- Carries the electronics inside a sealed die-cast box, so that they can be fitted and removed together.
- Datum: the box's middle; x across, y along.
- Box: 154 x 234 mm inside, with round posts 12 mm across at (±70, ±110). Four M4 bosses at (±65, ±64), their tops 8 mm above the floor.
- 21 sockets in the two long walls reach 12 mm inside, above the plate and its modules, and leave 130 mm between their ends.
- Circuit board on M3 standoffs at (±55, 9) and (±55, 99).
- Four modules with M3 screws through 3 mm ears: (-62, -28) and (-14, -28); (-58, -86) and (-18, -86); (-2, -30) and (62, -30); (-4, -86) and (60, -86).
- Modules weigh 0.2 kg and give off about 14 W, with no air from outside.
- 120 a year.

Fourteen watts in a closed box have to leave through its walls, so the plate is aluminium. It spreads the heat and leads it into the four cast bosses. A plastic plate would hold the modules as well but keep them hotter.

It is 3.04 mm 5052, laser-cut to 144 x 224 mm, which leaves 5 mm to the walls all round. The corners are cut off at a slant and pass the round posts by about 2 mm, so the plate drops straight in while the walls are still bare. The sockets' ends leave only 130 mm for its 144 mm, so it is screwed down before they are fitted, and they have to come out before it can be lifted out with its electronics.

All twelve M3 holes are tapped in the plate itself. The thickness gives six turns of thread, plenty for such light modules, and there are no nuts to hold underneath. An M3 x 6 screw through a 3 mm ear ends level with the underside. The board's longer studs come through, but the 8 mm below the plate leaves them room.

Four 4.5 mm holes take the screws into the bosses.

The part in OpenSCAD (millimetres):

```openscad
// Carrier plate.

$fn = 96;
eps = 0.01;

SHEET_T = 3.04;
CARRIER_SCREWS = [for (x = [-65, 65], y = [-64, 64]) [x, y]];
BOARD_AT = [6, 44];
BOARD_X = [-66, 54];
BOARD_Y = [-40, 60];
BOARD_HOLES = [for (x = [BOARD_X[0] + 5, BOARD_X[1] - 5], y = [BOARD_Y[0] + 5, BOARD_Y[1] - 5]) [x, y]];
// [centre, width]
MODULES = [
    [[-38, -28], 40],  // Autopilot
    [[-38, -86], 32],  // Radio
    [[30, -30], 56],   // Router
    [[28, -86], 56],   // Sonar transceiver
];

CARRIER_OUTLINE = [
    [72, 95], [57, 112], [-57, 112], [-72, 95],
    [-72, -95], [-57, -112], [57, -112], [72, -95],
];
CORNER_R = 3;
BOARD_POSTS = [for (p = BOARD_HOLES) BOARD_AT + p];
MODULE_SCREWS = [for (m = MODULES, s = [-1, 1]) m[0] + [s * (m[1] + 8) / 2, 0]];


module holes(places, d, z0, z1) {
    for (p = places)
        translate([p[0], p[1], z0 - eps])
            cylinder(d = d, h = z1 - z0 + 2 * eps);
}


module plate() {
    difference() {
        linear_extrude(SHEET_T)
            offset(r = CORNER_R)
                offset(delta = -CORNER_R)
                    polygon(CARRIER_OUTLINE);
        holes(CARRIER_SCREWS, 4.5, 0, SHEET_T);
        holes(concat(BOARD_POSTS, MODULE_SCREWS), 3, 0, SHEET_T);  // M3
    }
}

plate();
```
